A benchtop dispensing machine needs the left side member of its base, 300 a year. Measure from its underside, its centre plane and the front face of the column it carries; rearward is positive.

The top is at 104 mm. The front joins at -258 and the rear panel at 297, each by two M5 screws 12 mm inboard, at heights 24 and 66. The 36 x 90 mm column is held from below by M6 screws at 12 and 78, through sleeves 10 mm long under its end. Leads enter from inboard at height 45 and rise into the column at 45.

Inboard, a 2 mm deck lies flush with the top, on M3 studs at -230.5, 19.5 and 269.5. Cross bars hang with their tops at 97, on M4 screws at -148, -132, 162 and 178. Studs and screws stand 26 mm inboard. Below come a floor sheet (M4 at -180, -40, 120, 220) and feet (M6 at -235, 270). The column takes 62 N sideways, 320 mm above the top.

Everything along this member repeats one cross-section, so it is an extrusion in 6063-T6, sawn to 555 mm and drilled. The section is 36 mm wide, to match the column, with 3 mm walls.

An inboard ledge, 16 x 5 mm, has its top at 102, so the 2 mm deck ends flush and the cross bars hang at 97. Two screw ports run the full length and take the M5 screws at both ends. The foot is 6 mm thick because the M6 feet and M4 floor screws thread straight into it.

The column's sleeves stand in a top slot on a 5 mm floor, so the screws clamp against that floor and not the thin lips. Taken as a free post, the column puts 62 N x 320 mm = 20 N m on its foot. Over 18 mm to its edge that is 1.1 kN on two M6 screws, or 28 MPa in each. Holes of 12 mm through the foot let these screws in from below.

The part in CadQuery (millimetres):

```python
"""Left side."""

import cadquery as cq

PITCH = {3: 0.5, 4: 0.7, 5: 0.8, 6: 1, 8: 1.25}
CLEAR = {3: 3.4, 4: 4.5, 5: 5.5, 6: 6.6}
SUNK_HEAD = 2.24  # times the thread's diameter
HALF_W, BASE_LOW, DECK_Z, WALL = 300, 16, 120, 3
BASE_H = DECK_Z - BASE_LOW
FRONT_Y, REAR_Y = -258, 297  # ends of this member; the column's front is y = 0
SIDE_W, SIDE_FOOT = 36, 6
SIDE_X = HALF_W - SIDE_W / 2
SLOT_MOUTH, SLOT_W, SLOT_DEEP, SLOT_FLOOR = 10, 26, 10, 5
SIDE_PORTS = [(-12, 24), (-12, 66)]
LEDGE_W, LEDGE_T, LEDGE_X = 16, 5, 256
DECK_T = 2
DECK_STUD_Y = [-230.5, 19.5, 269.5]
LEDGE_Z = DECK_Z - DECK_T - LEDGE_T
BAR_Y = [-140, 170]
BAR_PAIR = 8
FLOOR_SCREW_Y = [-180, -40, 120, 220]
FOOT_Y = [-235, 270]
CABLE_WAY, CABLE_WAY_Y, CABLE_WAY_Z = 20, 45, 45
COLUMN_PORTS = [12, 78]
PORT_M, PORT_TAP = 5, 14


def along_y(ys):
    return [(0, y) for y in ys]


def make_right_side():
    half, ledge = SIDE_W / 2, LEDGE_Z - BASE_LOW + LEDGE_T
    length = REAR_Y - FRONT_Y
    slot_z, lip_z = BASE_H - SLOT_DEEP, BASE_H - WALL
    cavity_top = slot_z - SLOT_FLOOR
    section = cq.Workplane("XZ", origin=(0, REAR_Y, 0))

    side = (
        section.polyline([
            (-half, 0),
            (half, 0),
            (half, BASE_H),
            (SLOT_MOUTH / 2, BASE_H),
            (SLOT_MOUTH / 2, lip_z),
            (SLOT_W / 2, lip_z),
            (SLOT_W / 2, slot_z),
            (-SLOT_W / 2, slot_z),
            (-SLOT_W / 2, lip_z),
            (-SLOT_MOUTH / 2, lip_z),
            (-SLOT_MOUTH / 2, BASE_H),
            (-half, BASE_H),
            (-half, ledge),
            (-half - LEDGE_W, ledge),
            (-half - LEDGE_W, ledge - LEDGE_T),
            (-half, ledge - LEDGE_T),
        ])
        .close()
        .moveTo(0, (SIDE_FOOT + cavity_top) / 2)
        .rect(SIDE_W - 2 * WALL, cavity_top - SIDE_FOOT)
        .extrude(length)
    )

    # Open screw ports, at the tap's core size
    slit = PORT_M / 2 + 2.4
    side = (
        side.union(section.pushPoints(SIDE_PORTS).circle(PORT_M / 2 + 2.3).extrude(length))
        .cut(section.pushPoints(SIDE_PORTS).circle((PORT_M - PITCH[PORT_M]) / 2).extrude(length))
        .cut(
            section.pushPoints([(x + slit / 2, z) for x, z in SIDE_PORTS])
            .rect(slit, 0.4 * PORT_M)
            .extrude(length)
        )
    )

    # Tapped ends of the ports
    for y in (FRONT_Y, REAR_Y - PORT_TAP):
        side = (
            side.copyWorkplane(cq.Workplane("XZ", origin=(0, y, 0)))
            .pushPoints(SIDE_PORTS)
            .hole(PORT_M, PORT_TAP)
        )

    # Slot floor and cable way
    side = (
        side.copyWorkplane(cq.Workplane("XY", origin=(0, 0, slot_z)))
        .pushPoints(along_y(COLUMN_PORTS))
        .hole(CLEAR[6], SLOT_FLOOR)
        .copyWorkplane(cq.Workplane("XY", origin=(0, 0, BASE_H)))
        .pushPoints([(0, CABLE_WAY_Y)])
        .hole(CABLE_WAY, SLOT_DEEP + SLOT_FLOOR)
        .copyWorkplane(cq.Workplane("YZ", origin=(-half + WALL, 0, 0)))
        .pushPoints([(CABLE_WAY_Y, CABLE_WAY_Z)])
        .hole(CABLE_WAY, WALL)
    )

    # Ledge
    bar_screw_y = [y for bar in BAR_Y for y in (bar - BAR_PAIR, bar + BAR_PAIR)]
    side = (
        side.copyWorkplane(cq.Workplane("XY", origin=(LEDGE_X - SIDE_X, 0, ledge)))
        .pushPoints(along_y(DECK_STUD_Y))
        .hole(3.6, LEDGE_T)
        .pushPoints(along_y(bar_screw_y))
        .cskHole(CLEAR[4], SUNK_HEAD * 4, 90, LEDGE_T)
    )

    # Foot
    return (
        side.copyWorkplane(cq.Workplane("XY", origin=(0, 0, SIDE_FOOT)))
        .pushPoints(along_y(COLUMN_PORTS))
        .hole(12, SIDE_FOOT)  # way in for the column screws
        .pushPoints(along_y(FLOOR_SCREW_Y))
        .hole(4, SIDE_FOOT)
        .pushPoints(along_y(FOOT_Y))
        .hole(6, SIDE_FOOT)
    )


result = make_right_side().mirror("YZ")
```
